Coolant and oil mist must not enter under a square connector block that four M3 screws clamp on a flat motor housing. From the block's centre, the screws stand at (±14.7, ±14.7) mm. The block is 41 mm square with 3 mm walls, and its hollow inside is narrowed by corner posts that begin 10.9 mm from both centre lines. Metal feet in the corners, beyond 13.7 mm from both centre lines, hold the faces 1.2 mm apart. The screws' holes are tapped right through the housing's wall, and a sealing patch on each screw's thread closes them. The housing reaches 90 °C, the joint should pass IP65, and 20,000 motors are built a year.

With the gap fixed by metal feet, the seal's thickness alone sets its squeeze. Nitrile sheet of 1.5 mm closes to 1.2 mm, a fifth, however hard the screws are pulled. It stands the oil and 90 °C.

- The band runs inside the screws, so their holes don't pierce it. That leaves the holes on the wet side, where only the patches on the threads keep coolant out of the motor: plain screws would leak. At each corner it steps in to 12.9 mm from the centre lines and rounds the screw at a radius of 1.8 mm, 0.3 mm clear of the thread.
- Along the walls it is 3 mm wide, the same as the metal above it. Round the posts it is 2.5 mm wide, of which 2 mm lies under metal.
- It stays 0.8 mm from the feet, which leaves the squeezed rubber room to spread.
- It is flat and has one closed outline inside another, so a steel-rule die cuts it in one stroke.

The part in CadQuery (millimetres):

```python
"""Block gasket."""

import cadquery as cq

BLOCK_W = 41
BLOCK_WALL = 3
GASKET_T = 1.5
GASKET_NOTCH_R = 1.8
SHELL_HOLES = 29.4


def between_posts(width, reach, corner_r):
    """A square less its corners, which reach so far beyond the four screws."""
    post = SHELL_HOLES / 2 - reach
    notches = cq.selectors.BoxSelector(
        (-post - 0.1, -post - 0.1, -1), (post + 0.1, post + 0.1, GASKET_T + 1)
    )
    return (
        cq.Workplane("XY")
        .rect(width, 2 * post)
        .extrude(GASKET_T)
        .union(cq.Workplane("XY").rect(2 * post, width).extrude(GASKET_T))
        .edges("|Z and (>X or <X or >Y or <Y)")
        .fillet(corner_r)
        .edges("|Z")
        .edges(notches)
        .fillet(reach)
    )


result = between_posts(BLOCK_W, GASKET_NOTCH_R, 0.5).cut(
    between_posts(BLOCK_W - 2 * BLOCK_WALL, GASKET_NOTCH_R + 2.5, 1.5)
)
```
